One piston rod must move two pairs of jaw cranks at once, one above the hand's axis and one below. This small block joins them.

Measured from the line of the two crank pins:
- Rod's shoulder: 22 mm behind, M10 thread reaching 12 mm in from it, on the axis.
- Crank pins: two 6 mm hardened dowels, 28 long, 7 mm above and below the axis. This part holds them, and they stand out at both sides into slots in the cranks.
- Cranks: inner faces 16.6 mm apart.
- At assembly the palm passes over it through a window 29.2 wide and 29 high.
- Forces: 6.8 kN pulling, 8.4 kN pushing.
- Seawater; the palm carries a zinc anode.
- 2 a year.

The cranks leave 16.6 mm, so the block is 16 mm thick and runs between them with 0.3 mm a side. In height it is 26 mm, which passes the 29 mm window and leaves 3 mm of metal outside each pin.

Forces are high for its size. At full push each pin end carries at least 8.4 / 4 = 2.1 kN, on thin walls round a press fit. That, and a thread with only 3 mm beside it, call for stainless 420 instead of aluminium. Seawater pits 420, so the block relies on the palm's zinc anode. It must have metal contact with it, through the rod, the spring behind its piston, the spindle and the palm. The palm's anodising insulates, so it is removed under the anode and where the palm sits on the spindle; a meter shows the contact at assembly.

Two cross bores and a thread at right angles to them suit milling from bar; the thread is tapped in a jig so that it lies midway between the pins. The pin bores are 5.98 mm and hold the dowels by their own grip, as no clip would fit beside the cranks.

The M10 thread is 14.5 mm deep, more than the rod's 12 mm, so the rod seats on its shoulder and not at the bottom of the hole. Toward the rod the block narrows to 18 mm.

The model, in CadQuery:

```python
"""Crosshead. The origin lies midway between the crank pins; x points away from the rod (the code calls that way AFT), y along the pins and z up."""

import cadquery as cq

SIDES = (-1, 1)  # below and above the axis
COARSE = {10: 1.5}  # ISO 261 pitches
JAW_PIN_TIGHT = 5.98
CROSS_Z = 7
FINGER_T = 16

CROSS_BACK = 22

part = (
    cq.Workplane("XZ")
    .polyline([(-CROSS_BACK, -9), (-6, -13), (7, -13), (7, 13), (-6, 13), (-CROSS_BACK, 9)])
    .close()
    .extrude(FINGER_T / 2, both=True)
)
part = part.edges("|Y except (<X or >X)").fillet(4)
part = part.edges("|Y and >X").fillet(5)

part = (
    part.faces("<Y")
    .workplane(origin=(0, 0, 0))
    .pushPoints([(0, side * CROSS_Z) for side in SIDES])
    .hole(JAW_PIN_TIGHT)
)

# Blind thread, running AFT, drilled three pitches deeper.
part = (
    part.faces("<X")
    .workplane(origin=(0, 0, 0))
    .cboreHole(10 - COARSE[10], 10, 14.5, depth=14.5 + 3 * COARSE[10])
)

result = part
```
